When a user lets go, a cable can go slack and jump off its pulley. This part keeps it on where it runs on and where it runs off, which are opposite sides of the pulley.

Measure from the pulley's centre, with z along the axle.
- The pulley is 114 mm in diameter and 16 mm wide. The cable is 5 mm thick and lies 0.5 mm below the rim.
- An M10 bolt runs through the axle. A spacer of 19 mm diameter ends at z = 10, and the part sits against that face.
- In one of its places a steel plate, 40 mm wide, stands at z = 12.1, and the bolt draws it in.

The only load is a slack cable knocking against it. Dry rooms, inside a housing. There are three in each machine: 600 a year.

One bracket that reaches over the rim on both sides does the work of two, and the axle's own bolt can clamp it. The gap beside the spacer is 2.1 mm, so I use 2 mm mild steel sheet, laser cut, folded and zinc plated.

It is a U of 20 mm wide strip with an 11 mm hole for the bolt. Its legs stand 3 mm off the rim. The cable is 5 mm thick, so it can't slip through, yet it doesn't rub while it runs in its groove. The legs end at z = -8, the pulley's far face, so they span the whole groove.

The bends have an inside radius of 2 mm, one thickness. Both are made the same way, so the part needs only two strokes of the brake.

The model, in FreeCAD:

```python
"""Dual trap. Here z = 0 is the face against the spacer, which is z = 10 from the pulley's centre."""

import FreeCAD as App
import Part
from FreeCAD import Vector

CLEAR = {4: 4.5, 5: 5.5, 6: 6.6, 8: 9, 10: 11, 12: 13.5}
LARGE_D = 114
PULLEY_W = 16
AXLE_HALF = 10
TRAP_T = 2
TRAP_W = 20
TRAP_GAP = 3

d = LARGE_D

x, top, tip = d / 2 + TRAP_GAP + TRAP_T / 2, TRAP_T / 2, -AXLE_HALF - PULLEY_W / 2


def rounded_block(half, z, radius):
    """Block from the tip up to z, with its two top edges along Y rounded."""
    block = Part.makeBox(2 * half, TRAP_W, z - tip, Vector(-half, -TRAP_W / 2, tip))
    edges = [
        e
        for e in block.Edges
        if abs(e.CenterOfMass.z - z) < 1e-4 and abs(abs(e.CenterOfMass.x) - half) < 1e-4
    ]
    return block.makeFillet(radius, edges)


inside = rounded_block(x - TRAP_T / 2, top - TRAP_T / 2, TRAP_T)
outside = rounded_block(x + TRAP_T / 2, top + TRAP_T / 2, 2 * TRAP_T)
hole = Part.makeCylinder(CLEAR[10] / 2, 3 * TRAP_T, Vector(0, 0, top - 1.5 * TRAP_T))

trap = outside.cut(inside).cut(hole)

result = trap
Part.show(result)
```
